We need the front cover of an inductive sensor. It closes a brass tube and holds the ferrite core that senses metal through it. Take the sensing face as zero.

The tube starts at 7 mm with a 9.6 mm bore, which narrows to 8.5 mm at a shoulder at 11 mm. The core is a disc, 7.35 mm across (1% scatter) and 4.2 mm long. It must sit centred, with its front within 1 mm of the sensing face. A 7.4 mm sleeve leads back from it. Resin is poured round the core, up to 8 mm, with the cover upright, and more is later run into the tube; none may leak out at the joint before it cures.

Nuts with a 10.9 mm opening pass over the front. The face takes knocks of 200 N, coolant, oil and −25 to 70 °C. Yearly need: 200,000.

The field has to pass through this piece, so it is plastic: PBT with 30% glass, stiff and resistant to oil and coolant. It is injection moulded as a cup with walls of 0.8 mm or slightly more and 0.5° of draft. The 0.8 mm floor puts the core within the 1 mm allowed.

Outside it is 9.3 mm across, growing to 9.4 mm at the tube, so the nuts pass. From 8 mm an unbroken band, 9.68 mm across, presses into the 9.6 mm bore and holds the resin in. The rear edge lands on the shoulder over about 12 mm², so a central 200 N knock gives 16 MPa there.

Six small ribs centre the core with 0.1 mm of play a side, which covers its scatter, and leave paths for resin between them. The gate's pip is sunk in a shallow dimple in the face, so nothing stands proud.

CAD program (build123d, mm):

```python
"""Cap."""

from math import radians, tan
from build123d import *

DRAFT, INNER_R = 0.5, 0.2  # of the mouldings
PRESS, PRESS_LEAD = 0.08, 0.3  # cap in the brass: tight on the diameter, all round a band without draft
BARREL_START = 7
CAP_SEAT_D = 9.6
CAP_D, CAP_EDGE = 9.3, 0.2
DIMPLE_D, DIMPLE_DEPTH, DIMPLE_SLOPE, PIP_D, PIP_SUNK = 1.2, 0.25, 15, 0.5, 0.05
CAP_L, CAP_WALL = 11, 0.8
RIBS, RIB_W, RIB_END = 6, 0.6, 5
CORE_D = 7.35
CORE_PLAY = 0.2
HEAD_POTTING_END = 8  # the cap's press band begins here, where its wall can give


def taper(length):
    """What the draft adds to a radius over this length."""
    return length * tan(radians(DRAFT))


outer, inner, band = CAP_D / 2, CAP_D / 2 - CAP_WALL, (CAP_SEAT_D + PRESS) / 2
with BuildPart() as cap:
    with BuildSketch(Plane.XZ) as section:
        Polygon((0, 0), (outer, 0), (outer + taper(BARREL_START), BARREL_START), (band, HEAD_POTTING_END), (band, CAP_L - PRESS_LEAD),
                (band - PRESS_LEAD / 2, CAP_L), (inner + taper(CAP_L), CAP_L), (inner + taper(CAP_WALL), CAP_WALL), (0, CAP_WALL), align=None)
        fillet(section.vertices().sort_by_distance((inner, CAP_WALL))[0], INNER_R)
        fillet(section.vertices().sort_by_distance((outer, 0))[0], CAP_EDGE)
    revolve(axis=Axis.Z)
    # Dimple, with the gate's pip sunk in it
    with BuildSketch():
        Circle(DIMPLE_D / 2)
    extrude(amount=DIMPLE_DEPTH, taper=DIMPLE_SLOPE, mode=Mode.SUBTRACT)
    with BuildSketch(Plane.XY.offset(PIP_SUNK)):
        Circle(PIP_D / 2)
    extrude(amount=DIMPLE_DEPTH, taper=-DIMPLE_SLOPE)
    # Ribs centre the core and leave paths for the resin
    with BuildSketch(Plane.XY.offset(CAP_WALL)), PolarLocations((CORE_D + CORE_PLAY + RIB_W) / 2, RIBS):
        Circle(RIB_W / 2)
    extrude(amount=RIB_END - CAP_WALL, taper=DRAFT)

result = cap.part
```
